- End plate between a gripper's two fingers. It closes the gear housing, stops the drive rack at full opening, and gives a way in for releasing the grip by hand.
- Datum: centre of the housing's front face, which is 44 mm wide and 20 thick.
- Housing: M2.5 threads at x ±12.5, y ±6.3. On the axis is the rack's guide opening, 10 wide and 14.2 through the thickness.
- Rack: two ribs, at y 5 to 7 on either side, come forward in that opening. They must stop 1 mm inside the face.
- Lead screw: its end, with a 2.5 mm hex socket, lies on the axis 4 mm behind the face. A key must reach it; otherwise the way in is closed.
- Load: the rack normally touches at low force. If the current limit is wrong, it can push with 1,400 N.
- Workpieces may knock the front, so nothing should stand out of it.
- 400 pieces a year.

The plate matches the housing's end, 44 x 20 mm, and is milled from 6061-T6. It is hard anodised because the rack touches it at every homing.

A pilot 1 mm high on its back, 9.9 x 14.1 mm, does two jobs. It fits the guide opening with 0.05 mm on each side and so places the plate, and its face is the rack's stop.

At 1,400 N each of the four M2.5 screws carries 350 N. The plate is 4.5 mm thick, enough to sink their heads flush.

On the axis is an M4 thread through plate and pilot, with a countersink. A short countersunk screw closes it flush. With that out, a 2.5 mm hex key, 2.9 mm over its corners, passes the 3.3 mm core of the thread and reaches the lead screw.

CAD program (OpenSCAD, mm):

```openscad
// Palm.

$fn = 96;

LEAD_IN = 0.3;
PLAY = 0.05;  // at each face of a part that slides into place

HEAD_Y = 10;
PALM_X = 22;
PALM = 4.5;
PALM_SCREWS = four(12.5, 6.3);
PALM_PILOT = 1;  // the pilot sits in the rack's guide and is its stop
PALM_HOLE = [2.9, PALM, 5.7];  // diameter, depth, countersink diameter
RELEASE_THREAD = [4, PALM + PALM_PILOT, 9];
GUIDE_X = 5;
GUIDE_Y = 7.1;

eps = 0.01;

function four(x, y) = [[x, y], [-x, y], [-x, -y], [x, -y]];

// A countersunk through hole, down from z = 0.
module hole(size) {
    r = size[0] / 2;
    depth = size[1];
    wide = size[2] / 2;
    rotate_extrude()
        polygon([
            [0, eps], [wide, eps], [wide, 0], [r, r - wide],
            [r, -depth - eps], [0, -depth - eps]
        ]);
}

module block(x, y, bottom, top) {
    translate([-x, -y, bottom])
        cube([2 * x, 2 * y, top - bottom]);
}

module palm_pilot() {
    x = GUIDE_X - PLAY;
    y = GUIDE_Y - PLAY;
    hull() {
        block(x, y, -PALM_PILOT + LEAD_IN, eps);
        block(x - LEAD_IN, y - LEAD_IN, -PALM_PILOT, eps);
    }
}

difference() {
    union() {
        block(PALM_X, HEAD_Y, 0, PALM);
        palm_pilot();
    }
    translate([0, 0, PALM]) {
        for (p = PALM_SCREWS)
            translate(p) hole(PALM_HOLE);
        hole(RELEASE_THREAD);
    }
}
```
